- Body of a standard 120 × 120 × 25 mm fan: guides the air and carries the motor.
- Datum: axis at the outlet face, z towards the inlet.
- Impeller: tip radius 56.3, from z = 6 to 21.5, nine blades, 2,000 rpm.
- Bearing tube, pressed in from the outlet: 10.05 mm knurled seat from z = 1 to 5, flange 12 × 1.
- Driver board: radius 21.5, underside at z = 5, with solder pins below it down to z = 4. A 2.2 mm hole at 17.6 mm from the axis must fix its angle.
- Lead: four 1.2 mm wires side by side, from the board to the rim, held without extra parts.
- Corners: holes of 4.3 on 105 mm. Two spring wires hook in, each pulling about 11 N.
- Soft pads 1.8 mm thick stand 1 mm proud of both faces. Each is held by two 2.5 mm pegs at (54.5, 44) and (44, 54.5), which grip behind the flange, 4.4 mm below its face. A skirt 2.4 mm thick wraps the corner's two sides over the flange's 4.5 mm, from 35 mm off the centre lines outwards, with its outside 60.4 mm from them.
- 40,000 a year.

A ring, a motor seat and struts in one piece, 40,000 times a year, call for injection moulding. PBT with 30% glass is stiff enough to hold a small tip gap. The throat has a radius of 56.8 mm and opens slightly towards the inlet, which leaves the blades 0.5 to 0.7 mm.

Between the flanges the outside narrows to a waist, down to a wall of 2.3 mm. Four slides form it.

Four struts, 4 mm thick, hold the seat. Four and nine share no factor, so blades do not cross struts in step. Three struts are 5.5 mm wide. The fourth is 9 mm, for a channel of 6 × 2.5 mm that takes the wires. A finger reaches over the channel and leaves about 1.3 mm at its tip, so wires slip in one by one. Two pairs of ribs, 4.7 mm apart at the channel's mouth, pinch the 4.8 mm row.

A 2 mm post keys the board. The corners are recessed 0.8 mm for the pads, with peg holes of 2.6 mm.

CAD program (FreeCAD, mm):

```python
"""Fan frame."""

from math import radians, tan
import FreeCAD as App
import Part
from FreeCAD import Vector

fan = 120
fan_t = 25
fan_holes = 105
fan_hole_d = 4.3
flange_t = 4.5
throat_r, mouth_r, waist_r, root_r, draft = 56.8, 58.3, 59.2, 62, 1
strut_t, strut_angle, strut_side, strut_w, lead_strut_w = 4, 237, 19.5, 5.5, 9
tab_at, tab = 40.5, (6, 5.5)
seat_r, seat_wall, boss_r, board_z = 23.5, 2, 7, 5
channel_w, channel_h, channel_start = 6, 2.5, 6
grip_at, grip_gap, grip_r = (22, 55), 4.7, 2.5  # pairs of ribs that pinch the lead
keeper_at, keeper_w, keeper_reach, keeper_t = 34, 4, 4.5, 1.2  # a finger reaches over the lead, whose wires slip past its tip one by one
post_at = (-6, -16.5)
post_d = 2
channel_v = strut_side - lead_strut_w / 2
pad_side = 60.4
pad_r = 7.5
pad_arc = 67
pad_end = 35
pad_sunk = 0.8
skirt_t = 2.4
leaf = 8.4
peg_hole = 2.6
peg_head = 3.2
pegs = [(54.5, 44), (44, 54.5)]
tube_seat_d = 10
tube_flange_d = 12
tube_floor = 1
board_t = 1
lean = tan(radians(draft))
z_axis = Vector(0, 0, 1)


def on_strut(body, quarter=0):
    """Turns a body drawn along x to the wide strut, or to one of the struts after it."""
    return body.rotated(Vector(), z_axis, strut_angle + 90 * quarter)


def outline_face(corners):
    """A flat face with straight edges."""
    return Part.Face(Part.makePolygon(corners + corners[:1]))


def turned(*corners, seam=0):
    """Revolves an outline of (r, z) about z."""
    body = outline_face([Vector(r, 0, z) for r, z in corners]).revolve(Vector(), z_axis, 360)
    return body.rotated(Vector(), z_axis, seam)


def centred_box(length, width, height):
    """A box that stands on z = 0, centred on the z axis."""
    return Part.makeBox(length, width, height, Vector(-length / 2, -width / 2, 0))


def pad_recess():
    """The part of a pad that is sunk into the flange, with its leaf-shaped window."""
    inner = pad_side - skirt_t
    corner = (fan_holes - leaf) / 2
    window = Part.makeBox(leaf, leaf, pad_sunk, Vector(corner, corner, 0))
    tips = [e for e in window.Edges if abs(e.CenterOfMass.x - e.CenterOfMass.y) < 1e-6]
    window = window.makeFillet(leaf / 2, tips)
    return Part.makeBox(inner, inner, pad_sunk).cut(Part.makeCylinder(pad_arc, pad_sunk)).cut(window)


def frame_blank():
    """The frame's outside: two flanges, set back for the pads' skirts, and the waist between them."""
    far, slope = fan * 0.75, (fan * 0.75 - root_r) * lean
    waist = turned((far, flange_t - slope), (far, fan_t - flange_t + slope), (root_r, fan_t - flange_t), (waist_r, fan_t / 2),
                   (waist_r, flange_t + 3), (root_r, flange_t))
    blank = centred_box(2 * (pad_side - skirt_t), 2 * (pad_side - skirt_t), fan_t)
    uprights = [e for e in blank.Edges if e.BoundBox.ZLength > fan_t / 2]
    blank = blank.makeFillet(pad_r - skirt_t, uprights)
    blank = blank.fuse([centred_box(fan, 2 * pad_end, fan_t), centred_box(2 * pad_end, fan, fan_t)])
    return blank.removeSplitter().cut(waist)


def strut(width):
    """A drafted strut along x."""
    inset = strut_t * lean
    return outline_face([
        Vector(0, strut_side - width + inset, 0),
        Vector(0, strut_side - inset, 0),
        Vector(0, strut_side, strut_t),
        Vector(0, strut_side - width, strut_t),
    ]).extrude(Vector(fan / 2, 0, 0))


def lead_channel():
    """The drafted channel for the lead, with rounded corners at its inner end."""
    inset = channel_h * tan(radians(3 * draft))
    corner_r = 1
    x = channel_start + corner_r
    low, high = channel_v - channel_w / 2, channel_v + channel_w / 2
    run = outline_face([
        Vector(x, low, 0),
        Vector(x, high, 0),
        Vector(x, high - inset, channel_h),
        Vector(x, low + inset, channel_h),
    ]).extrude(Vector(fan - corner_r, 0, 0))
    end = outline_face([
        Vector(channel_start, low + corner_r, 0),
        Vector(x, low + corner_r, 0),
        Vector(x, low + corner_r, channel_h),
        Vector(channel_start + inset, low + corner_r, channel_h),
    ]).extrude(Vector(0, channel_w - 2 * corner_r, 0))
    corner = Part.makeCone(corner_r, corner_r - inset, channel_h, Vector(), z_axis, 90)
    channel = run.fuse([
        end,
        corner.rotated(Vector(), z_axis, 180).translated(Vector(x, low + corner_r, 0)),
        corner.rotated(Vector(), z_axis, 90).translated(Vector(x, high - corner_r, 0)),
    ]).removeSplitter()

    grip = turned((0, 0), (grip_r, 0), (grip_r + inset, channel_h), (0, channel_h))
    for u in grip_at:
        for side in (-1, 1):
            channel = channel.cut(grip.translated(Vector(u, channel_v + side * (grip_gap / 2 + grip_r), 0)))
    return on_strut(channel)


def keeper(bottom, top):
    """A slice of the finger over the lead's channel, and of the window above it through which the mould's core forms its face."""
    v = channel_v - (channel_w - keeper_reach) / 2
    outlines = []
    for z in (bottom, top):
        grow = z * tan(radians(3 * draft))
        dx, dy = keeper_w / 2 + grow, (keeper_reach + 0.2) / 2 + grow
        outlines.append(Part.makePolygon([
            Vector(keeper_at + sx * dx, v + sy * dy, z)
            for sx, sy in ((-1, -1), (1, -1), (1, 1), (-1, 1), (-1, -1))
        ]))
    return on_strut(Part.makeLoft(outlines, True, True))


# the seams of the throat and the hub lie inside the struts, so that the walls between struts stay whole
inlet = [(mouth_r - 0.45 * k - dr, fan_t - 0.8 * k - dz) for k in range(3) for dr, dz in ((0, 0), (0.1, 0.7))]
throat = turned((0, 0), (mouth_r, 0), (throat_r, strut_t), (throat_r + 0.17, fan_t - 2.4), *inlet[::-1], (0, fan_t),
                seam=strut_angle + 17)
pocket = turned((boss_r, seat_wall), (seat_r - seat_wall, seat_wall), (seat_r - seat_wall + strut_t * lean, board_z), (boss_r - strut_t * lean, board_z))
finger, window = keeper(0, keeper_t), keeper(keeper_t, board_z)

struts = turned((0, 0), (seat_r - strut_t * lean, 0), (seat_r, strut_t), (0, strut_t), seam=strut_angle + 45)
struts = struts.fuse(on_strut(strut(lead_strut_w)))
for quarter in (1, 2, 3):
    struts = struts.fuse(on_strut(strut(strut_w), quarter))
struts = struts.common(Part.makeCylinder(waist_r - 0.5, strut_t))

lead_tab = on_strut(
    centred_box(tab[0], tab[1] + 1, strut_t - channel_h)
    .translated(Vector(tab_at, channel_v - (lead_strut_w + tab[1] - 1) / 2, channel_h))
)
post_h = board_z + board_t - seat_wall
post = Part.makeCone(post_d / 2, post_d / 2 - post_h * tan(radians(draft / 2)), post_h, Vector(post_at[0], post_at[1], seat_wall))

frame = (
    frame_blank()
    .cut(throat)
    .fuse(struts)
    .fuse(lead_tab)
    .fuse(Part.makeCylinder(boss_r + 1, board_z))
    .cut(pocket)
    .fuse(post)
    .cut(lead_channel())
    .cut(window)
    .fuse(finger)
    .cut(Part.makeCylinder(tube_seat_d / 2, fan_t))
    .cut(Part.makeCylinder(tube_flange_d / 2 + 0.2, tube_floor))
)

pad = pad_recess()
for z in (0, fan_t - pad_sunk):
    for quarter in range(4):
        frame = frame.cut(pad.rotated(Vector(), z_axis, 90 * quarter).translated(Vector(0, 0, z)))

for sx in (-1, 1):
    for sy in (-1, 1):
        frame = frame.cut(Part.makeCylinder(fan_hole_d / 2, fan_t, Vector(sx * fan_holes / 2, sy * fan_holes / 2, 0)))

peg_points = [(sx * x, sy * y) for x, y in pegs for sx in (-1, 1) for sy in (-1, 1)]
sink = (peg_head - peg_hole) / 2 / tan(radians(60 / 2))
peg_bore = turned(
    (0, pad_sunk),
    (peg_head / 2, pad_sunk),
    (peg_hole / 2, pad_sunk + sink),
    (peg_hole / 2, fan_t - pad_sunk - sink),
    (peg_head / 2, fan_t - pad_sunk),
    (0, fan_t - pad_sunk),
)
for x, y in peg_points:
    frame = frame.cut(peg_bore.translated(Vector(x, y, 0)))

result = frame.removeSplitter()
Part.show(result)
```
